One nut holds a centrifuge rotor's stack on its hub, with 10 kN at 40 N m. It also guides the screw that ties the rotor to the drive.

Take the clamped face as datum. It has a 28 mm bore round the hub's end, and your head must bear on the face outside it. The hub's internal thread, M20 x 1.5, starts 1 mm below it and goes 28 mm deep. Above the datum you stand in a recess 49 mm across that widens to 64 mm at 18 mm height, and a standard socket has to fit round you.

The 10 mm screw runs through the middle. Its 22.9 mm thrust cup must sit in you with its underside 5 mm above the datum, and pushes down with 2.5 kN. A 16 mm clip on the screw has to stop against your lower end, 25 mm below the datum. Cleaned with ethanol; 2,000 a year.

A hexagon on a threaded sleeve does all three jobs. I turn it from sawn 32 mm hexagon bar, so the flats come with the stock. 303 stainless cuts cleanly and stands the ethanol.

The head is 14 mm high. A 23 mm counterbore, 9 mm deep, puts the cup at its height and leaves 4.5 mm of wall at the flats. The upper corners are turned off to lead a socket on.

The shank reaches 25 mm down, where its flat end stops the clip. A 10.2 mm hole guides the screw. Between head and thread is a 3 mm relief, 17.6 mm across, so the thread can't bind before the head lands. The pull there is 10,000 / 162 mm² = 62 MPa.

The head works harder. It bears only outside the 28 mm bore, so its 5 mm floor bends where it meets the wall of the counterbore. The shank pulls 4.6 mm inside that edge and the cup pushes 3.5 mm inside it: (10,000 x 4.6 + 2,500 x 3.5) / (π x 23 x 5² / 6) = roughly 180 MPa. 303 yields at about 240 MPa, so the floor holds, but it is the weakest section.

The part in build123d (millimetres):

```python
"""Sleeve nut."""

from build123d import *

NUT_AF = 32
NUT_H = 14
NUT_THREAD = 20
NUT_SHANK = 25
CUP_D = 23
CUP_SUNK = 9
SCREW_HOLE = 10.2
NUT_RELIEF_R, NUT_RELIEF_W = 8.8, 3
NUT_CROWN = [(13.5, NUT_H), (NUT_AF / 2, NUT_H - 0.8, 6), (19, NUT_H - 4)]


def outline(corners):
    """The face inside an outline, with its corners rounded."""
    with BuildSketch() as face:
        with BuildLine():
            Polyline([c[:2] for c in corners], close=True)
        make_face()
        for x, y, radius in (c for c in corners if len(c) == 3):
            fillet(face.vertices().sort_by_distance((x, y, 0))[0], radius)
    return face.sketch


thread = NUT_THREAD / 2
with BuildPart() as nut:
    with BuildSketch(Plane.XZ):
        add(outline([(0, NUT_H), *NUT_CROWN, (19, 0), (NUT_RELIEF_R, 0), (NUT_RELIEF_R, -NUT_RELIEF_W), (thread, -NUT_RELIEF_W),
                     (thread, 1 - NUT_SHANK), (thread - 1, -NUT_SHANK), (0, -NUT_SHANK)]))
    revolve(axis=Axis.Z)
    with BuildSketch():
        RegularPolygon(NUT_AF / 2, 6, major_radius=False)
    extrude(amount=NUT_SHANK, both=True, mode=Mode.INTERSECT)
    with Locations((0, 0, NUT_H)):
        CounterBoreHole(SCREW_HOLE / 2, CUP_D / 2, CUP_SUNK)

result = nut.part
```
